The left nose corner of our driverless stacker needs a guard round its safety scanner. It takes scrapes and knocks from pallets and rack feet, and closes the body's outline.

Measure from the corner where the nose face and the left side face would meet, at floor level. The nose band's edge is 181 mm along the nose, the side wall's edge 189 mm along the side, and from 236 mm above the floor the band runs round the corner. The toe guard underneath has an outside corner radius of 45 mm. Between 53 and 96 mm height the scanner must see out freely. Its status lamps, 126 mm high on the corner's diagonal, must be visible.

A 6 mm shelf, with its underside at 140 mm, will be joined to the guard's inside and carries the scanner of 0.7 kg. Two posts welded to the shelf are screwed behind the nose band and the side wall, and so hold the guard. Indoor use; 400 pieces a year.

One bent plate can close both faces without a joint at the corner, where the knocks land. I use 5 mm S355, laser cut and bent once by 90 degrees, then painted with the pieces welded to it.

The inside radius of 40 mm gives the 45 mm outside that the toe guard has. The guard runs from 96 to 234 mm in height, so its lower edge stays above the scanner's view and 2 mm remain to the parts above. The same 2 mm gap remains at the nose band and the side wall.

A window in the bend, 48 mm along the arc and 26 mm high, shows the scanner's lamps. It ends 1 mm below the shelf, which is too little for a weld from below. So the shelf is welded from above, where the plate is whole for 60 mm up to the slit. The window is cut in the flat and bent with the plate. A narrow slit above it, two upright slots and four 5 mm holes are cut in the same pass.

The part in CadQuery (millimetres):

```python
"""Left corner guard. x = 0 is the truck's middle, so the brief's corner lies at x = -417, y = 0; y runs back from the nose face, z up from the floor."""

import math
import cadquery as cq

HALF = 417
WALL_BOTTOM = 96
BAND_T = 5
GUARD_X = 238
GUARD_Y = 187
GUARD_TOP = 234
GUARD_R = 40
GUARD_SEAM_Z, GUARD_SEAM, GUARD_HOLES, STATUS_WINDOW, STATUS_Z = 208, 60, (22, 105), (48, 26), 126
GUARD_SLOT = (10, 108)  # from the guard's ends, and up from the floor


def make_right_corner_guard():
    x, y = HALF - BAND_T - GUARD_R, BAND_T + GUARD_R
    part = (
        cq.Workplane("XY", origin=(0, 0, WALL_BOTTOM))
        .moveTo(GUARD_X, 0)
        .lineTo(x, 0)
        .tangentArcPoint((HALF, y), relative=False)
        .lineTo(HALF, GUARD_Y)
        .lineTo(HALF - BAND_T, GUARD_Y)
        .lineTo(HALF - BAND_T, y)
        .tangentArcPoint((x, BAND_T), relative=False)
        .lineTo(GUARD_X, BAND_T)
        .close()
        .extrude(GUARD_TOP - WALL_BOTTOM)
    )

    for width, height, z in ((GUARD_SEAM, 4, GUARD_SEAM_Z), (*STATUS_WINDOW, STATUS_Z)):  # the seam, and the window to the scanner's lamps
        half = width / 2 / y
        angles = (math.pi / 4 - half, math.pi / 4 + half)
        wedge = (
            cq.Workplane("XY", origin=(0, 0, z))
            .polyline([(x, y), *((x + 2 * y * math.sin(a), y - 2 * y * math.cos(a)) for a in angles)])
            .close()
            .extrude(height / 2, both=True)
        )
        part = part.cut(wedge)

    inset, low = GUARD_SLOT
    slot = cq.Workplane("XY").box(BAND_T, BAND_T, GUARD_SEAM_Z - low, centered=False)
    part = part.cut(slot.translate((GUARD_X + inset, 0, low)))
    part = part.cut(slot.translate((HALF - BAND_T, GUARD_Y - inset - BAND_T, low)))

    front_holes = (
        cq.Workplane("XZ")
        .pushPoints([(x - s, GUARD_SEAM_Z) for s in GUARD_HOLES])
        .circle(5 / 2)
        .extrude(-BAND_T)
    )
    side_holes = (
        cq.Workplane("YZ", origin=(HALF - BAND_T, 0, 0))
        .pushPoints([(y + s, GUARD_SEAM_Z) for s in GUARD_HOLES])
        .circle(5 / 2)
        .extrude(BAND_T)
    )
    return part.cut(front_holes).cut(side_holes)


def make_left_corner_guard():
    return make_right_corner_guard().mirror("YZ")


result = make_left_corner_guard()
```
